A grooved acetal disc guides the front of each track belt on a duct crawler. You are designing the hub between that disc and its bearings.

All positions are in mm from the vehicle's middle, outward. The body's side is at 50.8. The disc has a 38 bore and lies from 57 to 75. Two bearings, 10 × 26 × 8, sit side by side from 58 to 74 on a fixed axle. Inboard, the axle has a 13 mm hexagon up to 56.5. Outboard, a 12 mm washer and a screw hold the bearings' inner rings on the axle; they start at 74.1 and must be reached from outside.

The belt is stretched on, so it pulls the idler rearward all the time, and up to 71 N of weight may stand on it. Dust is everywhere. Disc and hub turn together and must not creep. Quantity: two a machine, 200 a year.

Here the outer rings turn while the belt's pull keeps its direction, so a loose outer ring would creep in its seat. The bore is 25.99 mm, a light press fit, and it needs a metal hub: acetal would relax. The hub is turned from aluminium, 21.2 mm long.

The bearings go in from the body's side. They stop against a lip at 74 mm, and a circlip in a groove 1.3 mm wide holds them at 58 mm. Behind the lip a 0.7 mm recess keeps the end wall off the inner ring, which stands still.

That end wall closes most of the outer side against dust. Its 13 mm hole leaves 0.5 mm round the washer, so the axle screw can be reached.

Outside, the seat measures 38.08 mm, a 0.08 mm press in the disc, and a diamond knurl on it, from 64 to 73 mm, keeps the disc from creeping. The program draws the seat plain, so the knurl must be called out to the turner. A 42 mm shoulder at 57 mm stops the disc and sets the belt's line.

The part in FreeCAD (millimetres):

```python
"""Idler hub."""

import math
import FreeCAD as App
import Part
from FreeCAD import Vector

BEARING_OD = 26
BEARING_W = 8
BEARING_LIP = 22
BORE_GROOVE_D = 27.2
BORE_GROOVE_W = 1.3
BELT_X = 66
PULLEY_W = 18
PULLEY_Z0 = BELT_X - PULLEY_W / 2
IDLER_HUB_D, IDLER_HUB_Z0, IDLER_HUB_Z1, IDLER_SHOULDER_D, IDLER_LIP_D, IDLER_GRIP = 38, 54.8, 76, 42, 13, 0.08  # inside the disc
IDLER_BORE = BEARING_OD - 0.01
IDLER_BEARING_Z = 58
IDLER_RELIEF = 0.7


def broken(points):
    """The corners of an outline; a third number chamfers that corner."""
    out = []
    for before, point, after in zip([points[-1], *points], points, [*points[1:], points[0]]):
        if len(point) == 2:
            out.append(tuple(point))
            continue
        for other in (before, after):
            share = point[2] / math.dist(point[:2], other[:2])
            out.append((point[0] + (other[0] - point[0]) * share, point[1] + (other[1] - point[1]) * share))
    return out


def half_section(*points):
    """The face of a turned piece, as (radius, z) or (radius, z, chamfer)."""
    corners = [Vector(r, 0, z) for r, z in broken(points)]
    return Part.Face(Part.makePolygon(corners + corners[:1]))


def bearing_seat(mouth, first, last, d=BEARING_OD):
    """The inside of a housing from its mouth: lead-in, circlip groove, and the seat up to its shoulder."""
    r = d / 2
    return [(r, mouth, 0.5), (r, first - BORE_GROOVE_W), (BORE_GROOVE_D / 2, first - BORE_GROOVE_W), (BORE_GROOVE_D / 2, first), (r, first), (r, last), (BEARING_LIP / 2, last)]


seat, last = (IDLER_HUB_D + IDLER_GRIP) / 2, IDLER_BEARING_Z + 2 * BEARING_W
inside = bearing_seat(IDLER_HUB_Z0, IDLER_BEARING_Z, last, IDLER_BORE) + [(BEARING_LIP / 2, last + IDLER_RELIEF), (IDLER_LIP_D / 2, last + IDLER_RELIEF), (IDLER_LIP_D / 2, IDLER_HUB_Z1)]
section = half_section(*inside, (seat, IDLER_HUB_Z1, 0.8), (seat, PULLEY_Z0), (IDLER_SHOULDER_D / 2, PULLEY_Z0), (IDLER_SHOULDER_D / 2, IDLER_HUB_Z0, 0.5))
hub = section.revolve(Vector(0, 0, 0), Vector(0, 0, 1), 360)

result = hub
Part.show(result)
```
